A level switch is mounted in the 3 mm steel wall of an oil tank, its 22 mm stem reaching in through a 24 mm hole and its 6 mm flange held by two M6 x 16 screws, 34 mm either side of the stem through holes in the wall. Behind the wall this part must give those screws a hold without letting oil out along their threads, in a machine that shakes all day. A 50 mm suction pipe passes inside, its nearest side about 100 mm from the wall, no coating may come loose into the oil, and the yearly need is one.

Threads in a 3 mm wall would be weak, and any through hole below the oil level would leak. So the threads go into a thick pad inside the tank, and they are blind.

After the flange and the wall, 7 mm of each screw is left. The thread is 9 mm deep and its drilling 12 mm, and the point of the 5 mm drill goes 1.5 mm deeper. In a 15 mm pad that leaves 1.5 mm of solid steel between drilling and oil, which still keeps the hole blind. The outline is a 92 x 50 mm slot shape, with at least 12 mm from each screw's centre to the edge and a 24 mm hole for the stem. Its rounded ends let one weld run all round without a corner. The joint inside the stem hole must be welded flush too, or oil would creep between wall and pad to the screws. The pad is S235, laser-cut and tapped, and is only oiled, so no zinc or paint can flake into the tank.

CAD program (build123d, mm):

```python
"""Switch pad."""

from math import cos, radians, sin
from typing import NamedTuple
from build123d import *

CUT = Mode.SUBTRACT
PITCH = {3: 0.5, 4: 0.7, 5: 0.8, 6: 1, 8: 1.25, 10: 1.5, 12: 1.75, 14: 2, 16: 2, 18: 1.5, 22: 1.5, 27: 2}  # M18 x 1.5, M22 x 1.5 and M27 x 2: oil ports
WAY = {"x": Vector(1, 0, 0), "y": Vector(0, 1, 0), "z": Vector(0, 0, 1)}
CENTRE = [(0, 0)]


class Tap(NamedTuple):
    """Threads of one size along an axis, entered at start."""

    d: float
    points: list
    axis: str
    start: float
    end: float
    blind: bool = False
    male: bool = False
    fine: float = 0

    @property
    def pitch(self):
        return self.fine or PITCH[self.d]


def ring(r, count, start=0):
    return [(r * cos(radians(start + 360 * k / count)), r * sin(radians(start + 360 * k / count))) for k in range(count)]


def grid(us, vs):
    return [(u, v) for u in us for v in vs]


def both(v):
    return (-v, v)


def across(axis, at):
    return {"x": Plane.YZ.offset(at), "y": Plane.XZ.offset(-at), "z": Plane.XY.offset(at)}[axis]


def circles(d, points=CENTRE):
    with BuildSketch() as sketch:
        with Locations(*points):
            Circle(d / 2)
    return sketch.sketch


def slot(length, width, centre, angle=0):
    with BuildSketch() as sketch:
        with Locations(centre):
            SlotOverall(length, width, rotation=angle)
    return sketch.sketch


def pad(sketch, axis, start, end, mode=Mode.ADD):
    extrude(across(axis, min(start, end)) * sketch, abs(end - start), dir=WAY[axis], mode=mode)


def boss(d, points, axis, start, end):
    pad(circles(d, points), axis, start, end)


def holes(d, points, axis, start, end):
    pad(circles(d, points), axis, start, end, CUT)


def core_depth(tap):
    """How deep a blind thread is drilled."""
    return abs(tap.end - tap.start) + 3 * tap.pitch


def threaded(taps):
    for tap in taps:
        (boss if tap.male else holes)(tap.d, tap.points, tap.axis, tap.start, tap.end)
        if tap.blind:
            inward = 1 if tap.end > tap.start else -1
            holes(tap_drill(tap), tap.points, tap.axis, tap.start, tap.start + inward * core_depth(tap))


def tap_drill(tap):
    return round(tap.d - tap.pitch + 0.01, 1)


HATCH_SCREWS = ring(68, 6)
LEVEL_SCREWS = grid(both(34), [0])
TANK_PAD_T = 15  # pads welded all round to the inside; the screw holes for hatch and switch are blind, so no oil passes them
HATCH_RING_TAPS, SWITCH_PAD_TAPS = ([Tap(6, screws, "x", 0, -9, blind=True)] for screws in (HATCH_SCREWS, LEVEL_SCREWS))
LEVEL_HOLE = 24
shape = slot(92, 50, (0, 0)) - circles(LEVEL_HOLE)
taps = SWITCH_PAD_TAPS

with BuildPart() as part:
    pad(shape, "x", -TANK_PAD_T, 0)
    threaded(taps)

result = part.part
```
